- Base of a case for two voltage converters on a rover's deck. Floor and both ends belong to it; a separate cover forms top and sides.
- Datum: middle of the underside, x lengthwise.
- Below: four M4 nuts in the deck at x = ±115, y = ±125.
- Converters: 130 × 76 × 38 mm, 380 g each, centred at y = ±60, each with fixing holes at x = ±72 for M4.
- Cover: 280 long and 307 wide inside, top at z = 64. Its M3 screws come in from both sides at x = ±120, z = 11, and are often undone. A 52 mm fan with a dust guard sits on one of its sides.
- Cables leave at both ends through 26 mm grommets at z = 36.
- Dust, and jolts from slow driving.
- Two a year.

At two a year a folded sheet tray needs no tool of its own. I use 5052-H32, which folds well, at 1.5 mm, then paint it white.

The floor turns up into two full ends and two low side lips. The lips are 18 mm high, just enough to carry the cover's screws at 11 mm, so with the cover off the converters can be reached from both sides. Their outer faces are 306 mm apart, for 0.5 mm of play a side: at 307 mm they would have none inside the cover, and paint takes up more. Ends and lips stop short of the corners, so the four folds don't run into each other. But the ends are only 298 mm wide, which leaves a slot of 4.5 mm, about 61 mm high, beside each of their edges, and dust would come in there. The fan's air has to pass too, so the slots can't simply be shut: after painting, each gets a strip of open-cell filter foam, 61 mm long and 5 mm thick, glued to the end's inner face. It fills the 4.5 mm between end and lip, and stands 6 mm out past the end's edge, so it still presses on a cover that sits 0.5 mm to one side. Foam clogs in time, and is changed with the cover off. The model shows the sheet alone, without the strips.

A bare thread in 1.5 mm sheet would soon strip, so each lip has two 4.2 mm holes for steel clinch nuts. The floor has four 4 mm holes for pressed-in studs, so the converters go on from above with nuts only. Four 4.5 mm holes near the corners take the screws into the deck, clear of both converters.

The model, in CadQuery:

```python
"""Converter tray."""

import cadquery as cq

CLEAR = {3: 3.4, 4: 4.5, 5: 5.5, 6: 6.6, 8: 9}  # ISO 273 clearance holes
CLINCH = {3: 4.2, 4: 5.4}
CASE_T, CASE_LIP, CASE_SCREW_Z, STUD_D = 1.5, 18, 11, 4
LIP_PLAY = 0.5  # between lip and cover on each side, for paint and folding
CONVERTER_CASE = (200, 280, 310, 64)
CASE_FEET = {CONVERTER_CASE: (230, 250)}
CONVERTER = (130, 76, 38)
CONVERTER_Y = (-60, 60)
EAR = 7
PORT_D = 26
PORT_Z = 36


def along_x(xs, y=0):
    return [(x, y) for x in xs]


def channel(plane, across, height, thickness, width):
    """A U of sheet that stands on its back."""
    a, t = across / 2, thickness
    return (
        cq.Workplane(plane)
        .moveTo(-a, height)
        .lineTo(-a, 2 * t)
        .tangentArcPoint((-a + 2 * t, 0), relative=False)
        .lineTo(a - 2 * t, 0)
        .tangentArcPoint((a, 2 * t), relative=False)
        .lineTo(a, height)
        .lineTo(a - t, height)
        .lineTo(a - t, 2 * t)
        .tangentArcPoint((a - 2 * t, t), relative=False)
        .lineTo(-a + 2 * t, t)
        .tangentArcPoint((-a + t, 2 * t), relative=False)
        .lineTo(-a + t, height)
        .close()
        .extrude(width / 2, both=True)
    )


def ears(size, x=0, y=0):
    """The two fixing holes of a flanged module."""
    return along_x((x - size[0] / 2 - EAR, x + size[0] / 2 + EAR), y)


def case_screws(case):
    return along_x((20 - case[1] / 2, case[1] / 2 - 20), CASE_SCREW_Z)


def case_tray(case, studs):
    """Floor and both ends of a case, with studs for what it holds and a lip on each side for the cover's screws."""
    _, length, width, height = case
    ends = channel("XZ", length, height - CASE_T, CASE_T, width - 8 * CASE_T)  # glued strips of filter foam fill the slots beside the ends
    lips = channel("YZ", width - 2 * (CASE_T + LIP_PLAY), CASE_LIP, CASE_T, length - 8 * CASE_T)
    screws = cq.Workplane("XZ").pushPoints(case_screws(case)).circle(CLINCH[3] / 2).extrude(width / 2, both=True)
    ports = cq.Workplane("YZ").center(0, PORT_Z).circle(PORT_D / 2).extrude(length / 2, both=True)
    stud_holes = cq.Workplane("XY").pushPoints(studs).circle(STUD_D / 2).extrude(CASE_T)
    # The four screws that hold a case's tray on what is under it.
    feet = cq.Workplane("XY").rarray(*CASE_FEET[case], 2, 2).circle(CLEAR[4] / 2).extrude(CASE_T)
    return ends.union(lips).cut(screws).cut(ports).cut(stud_holes).cut(feet)


result = case_tray(CONVERTER_CASE, [p for y in CONVERTER_Y for p in ears(CONVERTER, 0, y)])
```
